Walls for a dustproof robot controller, 400 a year, welded between a base and a roof 452.5 mm deep and 542.5 wide, 620 apart; a gasketed door, 496 wide, closes the front. Back wall, seen from the door, from its foot's middle (right, up): 12 kg amplifier at (−45, 225), fixings ±175, ±102, its 300 x 140 heat sink, corners rounded to 20, passing through; contactors at (205, 130) and (205, 310), fixings ±57 up; supply at (185, 500), ±47 up; circuit boards at (−160, 490) and (35, 490), fixings 0 and ±70, ±65; outside duct, fixings at ±229 and 50, 310, 570 up; leads at (120, 60), (140, 365), (160, 45). Left wall, from its middle toward the door: 22 mm switches at (120, 530), (20, 550), (20, 470); M20 fittings at (190, 380), (−60, 490), (−60, 570), (−125, 490), (−125, 570).

One sheet can make the back, both sides and the uprights of the door's frame, so there is no upright seam to let dust in. It is 2.5 mm DC01, laser cut flat with its openings, then folded four times to an inside radius of 2.5 mm.

The front edges turn inward to leave an opening 474 mm wide. The 496 mm door laps that by 11 mm on each side, enough for a gasket to bear on flat metal. The folds also stiffen the open side until base and roof are welded on.

The heat sink's window is 304 × 144 mm with 20 mm corners like the sink's own, 2 mm clear all round, so the amplifier goes in from the front. Sixteen 6 mm holes take pressed studs for the units and the duct, and twelve of 4.2 mm take the boards' standoffs, so no nut has to be held behind the wall. Switches get 22.5 mm holes, fittings 20.5, and the three lead holes are 25 mm for grommets.

CAD program (FreeCAD, mm):

```python
"""Cabinet shell.

The origin is the middle of the cabinet's foot, between the walls: X toward the back wall, Y toward the left wall, Z up.
So "right" on the back wall is -Y, and "toward the door" on the left wall is -X.
"""

import FreeCAD as App
import Part
from FreeCAD import Vector

CABINET = (450, 540, 620)
CABINET_SHEET = 2.5
BOARD = (150, 140, 1.6)
FORE = Vector(1, 0, 0)
LEFT = Vector(0, 1, 0)
UP = Vector(0, 0, 1)


def rounded_box(size, corner, way, radius):
    """A box with its four edges along way rounded."""
    box = Part.makeBox(*size, corner)
    edges = [e for e in box.Edges if abs(e.tangentAt(e.FirstParameter).dot(way)) > 0.99]
    return box.makeFillet(radius, edges)


def window_corner(length, height):
    return 0.4 * min(length, height, 50)


def unit_bolts(size):
    """Screws in the two ears of a bought box."""
    return [(x, y) for x in ((-size[0] / 2 + 15, size[0] / 2 - 15) if size[0] > 150 else (0,)) for y in (-size[1] / 2 - 12, size[1] / 2 + 12)]


DEEP, WIDE, HIGH = CABINET
UNITS = {"Servo amplifier": (380, 180, 170), "Contactor": (60, 90, 90), "Power supply": (100, 70, 110)}
AMPLIFIER_AT, HEAT_SINK = (-45, 225), (300, 140, 62)  # the sink stands through the back wall, on a gasket
ON_BACK_WALL = [("Servo amplifier", *AMPLIFIER_AT), ("Contactor", 205, 130), ("Contactor", 205, 310), ("Power supply", 185, 500)]
DUCT = (213, 135, 580)
DUCT_STUDS = [(u, v) for u in (-DUCT[0] - 16, DUCT[0] + 16) for v in (50, 310, 570)]
DUCT_ENTRIES = [(120, 60), (140, 365), (160, 45)]  # braking, signals, earth
BOARDS_AT = {"Main board": (-160, 490), "Stop board": (35, 490)}
BOARD_HOLES = [(x * (BOARD[0] / 2 - 5), y * (BOARD[1] / 2 - 5)) for x in (-1, 0, 1) for y in (-1, 1)]
PANEL_SWITCHES = [("Isolator knob", "Isolator", (120, 530)), ("Stop button", "Stop contacts", (20, 550)), ("Mode key", "Mode contacts", (20, 470))]
BULKHEADS = [("Cable gland", (190, 380)), ("Air inlet", (-60, 490)), ("Fence socket", (-60, 570)), ("Pendant socket", (-125, 490)), ("Line socket", (-125, 570))]
DOOR_FLANGE = 33


def folded_shell():
    """The bent sheet, open at the top, at the foot and between the door flanges."""
    t = CABINET_SHEET
    outside = rounded_box((DEEP + t, WIDE + t, HIGH), Vector(-(DEEP + t) / 2, -(WIDE + t) / 2, 0), UP, 2 * t)
    inside = rounded_box((DEEP - t, WIDE - t, HIGH + 20), Vector(-(DEEP - t) / 2, -(WIDE - t) / 2, -10), UP, t)
    door = Part.makeBox(20, WIDE - 2 * DOOR_FLANGE, HIGH + 20, Vector(-DEEP / 2 - 10, DOOR_FLANGE - WIDE / 2, -10))
    return outside.cut(inside).cut(door)


def back_wall_hole(u, v, d):
    return Part.makeCylinder(d / 2, 4 * CABINET_SHEET, Vector(DEEP / 2 - 2 * CABINET_SHEET, -u, v), FORE)


def left_wall_hole(x, z, d):
    return Part.makeCylinder(d / 2, 4 * CABINET_SHEET, Vector(-x, WIDE / 2 - 2 * CABINET_SHEET, z), LEFT)


def stud_points(mounted):
    return [(u + x, v + y) for name, u, v in mounted for x, y in unit_bolts(UNITS[name])]


length, height = HEAT_SINK[0] + 4, HEAT_SINK[1] + 4
window = rounded_box((4 * CABINET_SHEET, length, height),
                     Vector(DEEP / 2 - 2 * CABINET_SHEET, -AMPLIFIER_AT[0] - length / 2, AMPLIFIER_AT[1] - height / 2),
                     FORE, window_corner(length, height))

cuts = [window]
cuts += [back_wall_hole(u, v, 25) for u, v in DUCT_ENTRIES]
cuts += [left_wall_hole(x, z, d) for fittings, d in ((PANEL_SWITCHES, 22.5), (BULKHEADS, 20.5)) for *_, (x, z) in fittings]
cuts += [back_wall_hole(u, v, 6) for u, v in stud_points(ON_BACK_WALL) + DUCT_STUDS]
cuts += [back_wall_hole(u + x, v + y, 4.2) for u, v in BOARDS_AT.values() for x, y in BOARD_HOLES]

result = folded_shell().cut(cuts)
Part.show(result)
```
